Four of these gears drive the rotors of each toy quadcopter, 800,000 a year, turning a lying motor's rotation through a right angle at 40:9. Heights count from the top of a 2.6 mm collar on the vertical rotor shaft, above which the shaft has a 1.6 mm knurl: the PA6 pinion, 9 teeth of module 0.3, 3.5 mm over its tips, has its axis 1.6 mm up and spans radii of 3.8 to 8.8 mm, and a fixed bronze bush, 4.6 mm across, has its lower face 4.35 mm up. A cap's wall stands at 6.9 mm radius. The gear passes up to 4.7 mN·m at speeds to 7,500 rpm, while rotor lift pulls the shaft upward with 0.4 N, and it runs dry.

A dry, fast, lightly loaded gear at this volume suits moulded acetal, which runs well on a PA6 pinion. At the middle of the teeth the load is 4.7 / 6.2 = 0.76 N.

The 40 teeth hang from the rim and face down on the pinion. Tooth force and rotor lift then push the same way, and the hub's top runs against the bush at 4.35 mm. That fixes the depth of mesh without shims.

The teeth run from 5.75 to 6.7 mm radius, with flanks that flatten toward the rim as the pinion's rolling radius grows. A 0.8 mm web backs them. The 1.56 mm bore presses on the knurl down to the collar.

The rim clears the cap by only 0.17 mm, so a gate mark there would rub. The hub's lower end is widened to 4.4 mm and takes the gate outside the collar.

The part in FreeCAD (millimetres):

```python
"""Crown wheel."""

import math
import FreeCAD as App
import Part
from FreeCAD import Vector

PRESS = 0.04
MOTOR_Z = 5.05
MODULE, PINION_TEETH, WHEEL_TEETH, SHIFT, BACKLASH, PRESSURE = 0.3, 9, 40, 0.35, 0.06, 20
WHEEL_FACE = (5.75, 6.7)
BUSH_L = 1.6
BUSH_Z = (1, 7.8)
MESH_PLAY, END_FLOAT = 0.03, 0.25
COLLAR_T = 0.6
WHEEL_SEAT_D = 1.6
WHEEL_Z, WHEEL_TOP, WHEEL_HUB_D, WHEEL_WEB = BUSH_Z[0] + BUSH_L + END_FLOAT + COLLAR_T, BUSH_Z[1], 3.4, 0.8
WHEEL_FOOT_D = 4.4  # the hub's lower end takes the wheel's gate, outside the collar


def mirrored(half):
    """A whole outline from its half at +x."""
    return half + [(-p[0], *p[1:]) for p in half[::-1]]


BASE_R = MODULE * PINION_TEETH / 2 * math.cos(math.radians(PRESSURE))
PINION_ROOT, PINION_TIP = (MODULE * (PINION_TEETH / 2 + SHIFT + k) for k in (-1.25, 1))
RATIO = WHEEL_TEETH / PINION_TEETH
MESH_Z = MOTOR_Z - WHEEL_Z + MESH_PLAY
WHEEL_RIM = MESH_Z + PINION_TIP + 0.25 * MODULE


def half_tooth(radius):
    """Half the angle that a pinion tooth spans at this radius, in radians."""
    involute, pressure = lambda a: math.tan(a) - a, math.radians(PRESSURE)
    return (math.pi / 2 + 2 * SHIFT * math.tan(pressure)) / PINION_TEETH + involute(pressure) - involute(math.acos(min(BASE_R / radius, 1)))


def wheel_tooth():
    """A crown tooth: at each radius a rack that rolls on the pinion, its flanks flatter toward the rim."""
    sections, root, tip = [], WHEEL_RIM + 0.05, MESH_Z + PINION_ROOT + 0.25 * MODULE
    for radius in (WHEEL_FACE[0], sum(WHEEL_FACE) / 2, WHEEL_FACE[1]):
        rolling = radius / RATIO
        slope = math.tan(math.acos(min(BASE_R / rolling, 0.975)))
        half = math.pi * radius / WHEEL_TEETH - rolling * half_tooth(rolling) - BACKLASH / 2
        corners = [(half + slope * (z - MESH_Z - rolling), z) for z in (root, tip)]
        points = [Vector(radius, v, z) for v, z in mirrored(corners)]
        sections.append(Part.makePolygon(points + points[:1]))
    return Part.makeLoft(sections, True, True)


rim, outer, hub, foot = WHEEL_RIM, WHEEL_FACE[1] + 0.03, WHEEL_HUB_D / 2, WHEEL_FOOT_D / 2
bore, top, back = (WHEEL_SEAT_D - PRESS) / 2, WHEEL_TOP - WHEEL_Z, WHEEL_RIM + WHEEL_WEB
outline = [(bore, 0.2), (bore + 0.2, 0), (foot - 0.06, 0), (foot, rim - 0.6), (2 * hub, rim), (outer, rim), (outer, back), (hub + 0.1, back), (hub, top), (bore + 0.2, top), (bore, top - 0.2)]
profile = Part.Face(Part.makePolygon([Vector(x, 0, z) for x, z in outline + outline[:1]]))
wheel = profile.revolve(Vector(0, 0, 0), Vector(0, 0, 1), 360)
tooth = wheel_tooth()
teeth = [tooth.rotated(Vector(0, 0, 0), Vector(0, 0, 1), 360 * k / WHEEL_TEETH) for k in range(WHEEL_TEETH)]

result = wheel.multiFuse(teeth).removeSplitter()
Part.show(result)
```
